A toy robot's head nods on a cross pin and should click into place every 30 degrees, holding well above the 4.5 mN m of its own weight. Two ears on the body, each from 3.1 to 6.6 mm off the middle plane, carry the pin: the left has a socket for a 3.4 mm hexagon, the right a round bore of 3.32 mm. Between them stands the ABS neck, 5.8 mm thick. Its eye is split into two springy jaws, and each has a tooth whose crest lies 1.46 mm from the axis and is 0.24 mm wide. A child pushes the pin in from the left; 100,000 are made a year.

The pin stands still while the neck turns, so its left end is a 3.4 mm hexagon that fills the ear's depth. The rest is round, 3.2 mm across, and slips through the hexagonal socket on its way to the right ear.

Twelve flutes give a click every 30 degrees, and an even number serves both opposite jaws at once. They are 0.22 mm deep. The teeth reach only 0.14 mm below the pin's surface, so at rest the jaws are sprung by only some 0.02 mm, where the corners of the teeth meet the flanks, and hardly creep. To move on, they must spring open by that 0.14 mm, up flanks of 40 degrees.

Such a small lift makes the diameter matter: it is held to ±0.035 mm.

I mould the pin in acetal, which slides on ABS with little wear. The flutes run the full length of the round part, so they draw straight out of the tool.

The part in CadQuery (millimetres):

```python
"""Neck pin."""

from math import cos, radians, sin, sqrt
import cadquery as cq


def polar(length, angle, start=(0, 0)):
    return (start[0] + length * cos(radians(angle)), start[1] + length * sin(radians(angle)))


LEAD_IN = 0.3
HEX = 3.4
EAR_IN = 3.1
EAR_OUT = 6.6
NECK_PIN = 3.2
CLICKS, CLICK_DEPTH, CLICK_FLANK = 12, 0.22, 40  # flutes round the pin, flank in degrees

pin = (
    cq.Workplane("XY", origin=(0, 0, -EAR_OUT))
    .circle(NECK_PIN / 2)
    .extrude(EAR_OUT + EAR_IN)
    .faces("<Z")
    .edges()
    .chamfer(LEAD_IN)
)

root = (NECK_PIN / 2 - CLICK_DEPTH, 0)
flute = (
    cq.Workplane("XY", origin=(0, 0, -EAR_OUT))
    .polyline([root, polar(1, CLICK_FLANK - 90, root), polar(1, 90 - CLICK_FLANK, root)])
    .close()
    .extrude(EAR_OUT + EAR_IN)
)
for k in range(CLICKS):
    pin = pin.cut(flute.rotate((0, 0, 0), (0, 0, 1), k * 360 / CLICKS))

hex_peg = (
    cq.Workplane("XY", origin=(0, 0, EAR_IN))
    .polygon(6, 2 * HEX / sqrt(3))
    .extrude(EAR_OUT - EAR_IN)
    .faces(">Z")
    .edges()
    .chamfer(LEAD_IN)
)

result = pin.union(hex_peg)
```
